- A sealed sleeve round the resolver and circuit board at the rear of a motor.
- Datum: its front joint face and the shaft axis, in mm.
- Front neighbour: spigot 101.92 across, 8 long, with an O-ring that needs a 102 bore; M4 threads at (±45, ±33.5).
- Rear neighbour: a lid with the same spigot and screw pattern. Its four M4 screws run the whole way to the front threads.
- Inside: parts out to radius 46; the board's leads reach 54.6 back and must clear the lid's spigot.
- Feedback socket: M16 x 1.5 thread, 24 across flats, sealing on a flat face, pointing to −17° from +x.
- Both joints are opened for service, with the O-rings stuck after years in coolant. IP65.
- 2,000 a year.

The section is the same from end to end, so a sawn slice of 6063 extrusion does the job with a cheap die. The four lobes and their 4.8 screw holes come with the profile; long holes for M4 x 80 screws need no drilling.

The length is 63: the lid's spigot then ends 55 from the front face, just behind the leads. The tube is extruded with a 100.6 bore and bored through to 102 in one holding, which lines up both O-ring seats and leaves a 4 wall.

That wall is thin for the socket's thread and has no flat for its seal. The profile therefore includes a pad 29 wide, with its flat face 57.5 from the axis, which gives 6.5 of metal, about four turns.

Two notches at each end, 1.5 deep, take a screwdriver. They stop 0.5 outside the bore's lead-in chamfer, clear of the O-rings.

The part in build123d (millimetres):

```python
"""Feedback cover."""

from math import cos, radians, sin
from build123d import *

LEAD_IN = 1                    # chamfer on registers and bores
CAST_R = 2.5
RIB_R = 1
COVER_D, COVER_L, COVER_BORE, COVER_EXTRUDED_BORE = 110, 63, 102, 100.6
LOBE_X, LOBE_Y, LOBE_R = 45, 33.5, 4.2
LOBE_HOLE = 4.8                           # ISO 273 coarse for M4, as the holes are extruded
SIGNAL_TURN, SIGNAL_AT, PAD_R, PAD_W = -17, 32, 57.5, 29    # the feedback socket stands on a flat of the cover
SIGNAL_THREAD = 16
PRY_TURNS, PRY_D, PRY_IN, PRY_H = (15, -125), 10, 2.5, 1.5  # notches for a screwdriver at both joints, outside the O-rings
SOCKET_TAIL = 12


def polar(radius, count, start=0):
    return [(radius * cos(radians(start + i * 360 / count)), radius * sin(radians(start + i * 360 / count))) for i in range(count)]


def mirrored(x, y):
    return [(x, y), (-x, y), (-x, -y), (x, -y)]


LOBES = mirrored(LOBE_X, LOBE_Y)
PRY_PLACES = [polar((COVER_D + PRY_D) / 2 - PRY_IN, 1, turn)[0] for turn in PRY_TURNS]


def outline(points, plane=Plane.XY):
    """A face through (a, b) points; a third number breaks that corner: a chamfer if positive, a radius if negative."""
    with BuildSketch(plane) as sketch:
        with BuildLine():
            Polyline([p[:2] for p in points], close=True)
        make_face()
        for a, b, size in (p for p in points if len(p) == 3):
            corner = sketch.vertices().sort_by_distance((a, b, 0))[0]
            chamfer(corner, size) if size > 0 else fillet(corner, -size)
    return sketch.sketch


def half_section(points):
    """The (radius, height) section of a round piece, to be revolved about Z."""
    return outline(points, Plane.XZ)


def facing(point, way):
    """Where a hole or a screw stands: on point, with way pointing out of the work."""
    return Location(Plane(origin=point, z_dir=way))


def lobed_outline(height=0):
    """A circle with four screw lobes, shared by the front neighbour's hub, the cover and the end lid."""
    with BuildSketch(Plane.XY.offset(height)) as sketch:
        RectangleRounded(2 * (LOBE_X + LOBE_R), 2 * (LOBE_Y + LOBE_R), LOBE_R)
        Circle(COVER_D / 2)
        fillet([v for v in sketch.vertices() if abs(Vector(v).length - COVER_D / 2) < 0.01 and v.Y], CAST_R)
    return sketch.sketch


def cover_profile():
    """The extruded section: the lobed tube, with a flat for the feedback socket."""
    with BuildSketch() as sketch:
        add(lobed_outline())
        with PolarLocations(PAD_R / 2, 1, SIGNAL_TURN):
            RectangleRounded(PAD_R, PAD_W, RIB_R)
        Circle(COVER_EXTRUDED_BORE / 2, mode=Mode.SUBTRACT)
        with Locations(LOBES):
            Circle(LOBE_HOLE / 2, mode=Mode.SUBTRACT)
    return sketch.sketch


SIGNAL_SEAT = Rot(0, 0, SIGNAL_TURN) * facing((PAD_R, 0, SIGNAL_AT), (1, 0, 0))

r = COVER_BORE / 2
with BuildPart() as cover:
    extrude(cover_profile(), COVER_L)
    revolve(half_section([(0, 0), (r + LEAD_IN, 0), (r, LEAD_IN), (r, COVER_L - LEAD_IN), (r + LEAD_IN, COVER_L), (0, COVER_L)]), Axis.Z, mode=Mode.SUBTRACT)
    # thread of the feedback socket
    with Locations(SIGNAL_SEAT):
        Hole(SIGNAL_THREAD / 2, SOCKET_TAIL)
    # pry notches
    with Locations([(*p, height) for p in PRY_PLACES for height in (0, COVER_L)]):
        Cylinder(PRY_D / 2, 2 * PRY_H, mode=Mode.SUBTRACT)

result = cover.part
```
